- Job: close the left end of a gearbox's input barrel, hold the shaft bearing against thrust and carry the shaft's seal.
- Datum: the cover's seating plane on a 0.3 mm shim, centred on the shaft axis; mm.
- Barrel: end face Ø56, bore Ø35. Tapped holes on a 45 circle: M5 at the bottom, M4 70° to each side of it.
- Bearing: its outer ring, Ø35, lies 3 inside the datum. Everything within Ø31 on its face must stay untouched.
- Shaft Ø15, with a 15 × 22 × 4 lip seal.
- Thrust: 2.6 kN outward, reversing with the drive.
- Display opening, few only: nothing may remain higher than 2.5 above the axis, except further back than 22 behind it.
- Greased inside, dry hall outside.
- Quantity: 1,000 a year.

The cover is a bearing stop first, so it is steel: C45 turned from bar, drilled, milled to the opening and painted. Spigot and seal bore are turned in one chucking to keep the seal true to the shaft.

The Ø34.94 spigot reaches 3 mm in and presses the outer ring. A Ø31 recess, 1.5 mm deep, keeps it off the rest of the bearing.

The opening removes the upper part of the spigot, but the thrust still comes along the shaft's axis. That is 7.7 mm above the line through the two M4 screws and outside the triangle of the three, so the cover tends to tip about its lower rim, 28 mm below the axis. Without help from the M5, each M4 takes 2.6 × 28/20.3/2 = 1.8 kN, and 1,800/8.8 mm² gives some 205 MPa, a third of the 640 MPa at which class 8.8 yields. The M4 heads are countersunk into the 4 mm flange.

The Ø22.05 seal seat runs straight through. The opening also breaks into it, so it can't grip the seal all round and the seal is bonded in.

CAD program (OpenSCAD, mm):

```openscad
// Left cover.

$fn = 96;

EDGE = 0.5; // chamfer of turned edges
RUNNING = 0.06;
CENTRES = 42;
WORM_Z = 44;
BEARING_D = 35;
BEARING_W = 10;
SEAL_D = 22;
BEARING_X = 35;
BARREL_D = 56;
BARREL_X = 47.7;
// edges of the opening, measured like the shaft's axis, which lies at y = -CENTRES, z = WORM_Z
WINDOW_Y = -20;
WINDOW_Z = 46.5;
COVER_T = 4;
SHIM_T = 0.3;
COVER_X = BARREL_X + SHIM_T;
SPIGOT_D = BEARING_D - RUNNING;
SPIGOT_L = COVER_X - BEARING_X - BEARING_W;
COVER_RECESS_D = 31; // clears the inner ring and its shield
COVER_RECESS_L = 1.5;
SEAL_SEAT_D = SEAL_D + 0.05; // the window opens the seat, so the seal is bonded in
COVER_PCD = 45;
HOLE_PLAY = 0.5;
// ISO 4762 and ISO 10642
COVER_M = 5;
FLUSH_M = 4;
FLUSH_HEAD_D = 9;
FLUSH_ANGLE = 70; // from below: two painted, countersunk screws stand in for the upper one, which the window takes away
COVER_SCREWS = [[0, -COVER_PCD / 2]];
FLUSH_SCREWS = [for (way = [-1, 1]) COVER_PCD / 2 * [way * sin(FLUSH_ANGLE), -cos(FLUSH_ANGLE)]];

// Seen from outside: x points to the back of the gearbox and y down, so side = -1 turns the heights over.
side = -1;

eps = 0.01;

module cover() {
    rotate_extrude($fn = 192)
        polygon([
            [SEAL_SEAT_D / 2, COVER_RECESS_L - SPIGOT_L],
            [COVER_RECESS_D / 2, COVER_RECESS_L - SPIGOT_L],
            [COVER_RECESS_D / 2, -SPIGOT_L],
            [SPIGOT_D / 2 - EDGE, -SPIGOT_L],
            [SPIGOT_D / 2, EDGE - SPIGOT_L],
            [SPIGOT_D / 2, 0],
            [BARREL_D / 2, 0],
            [BARREL_D / 2, COVER_T - EDGE],
            [BARREL_D / 2 - EDGE, COVER_T],
            [SEAL_SEAT_D / 2 + EDGE, COVER_T],
            [SEAL_SEAT_D / 2, COVER_T - EDGE],
        ]);
}

module window() {
    translate([
        WINDOW_Y + CENTRES - BARREL_D,
        side * (WINDOW_Z - WORM_Z) - (side < 0 ? BARREL_D : 0),
        -SPIGOT_L - eps
    ])
        cube([BARREL_D, BARREL_D, SPIGOT_L + COVER_T + 2 * eps]);
}

module screw_hole(d) {
    translate([0, 0, -SPIGOT_L - eps])
        cylinder(h = SPIGOT_L + COVER_T + 2 * eps, d = d);
}

module countersink(d) {
    translate([0, 0, COVER_T - d / 2])
        cylinder(h = d / 2 + eps, r1 = 0, r2 = d / 2 + eps);
}

difference() {
    cover();
    window();

    for (p = COVER_SCREWS)
        translate([p.x, side * p.y, 0])
            screw_hole(COVER_M + HOLE_PLAY);

    for (p = FLUSH_SCREWS)
        translate([p.x, side * p.y, 0]) {
            screw_hole(FLUSH_M + HOLE_PLAY);
            countersink(FLUSH_HEAD_D);
        }
}
```
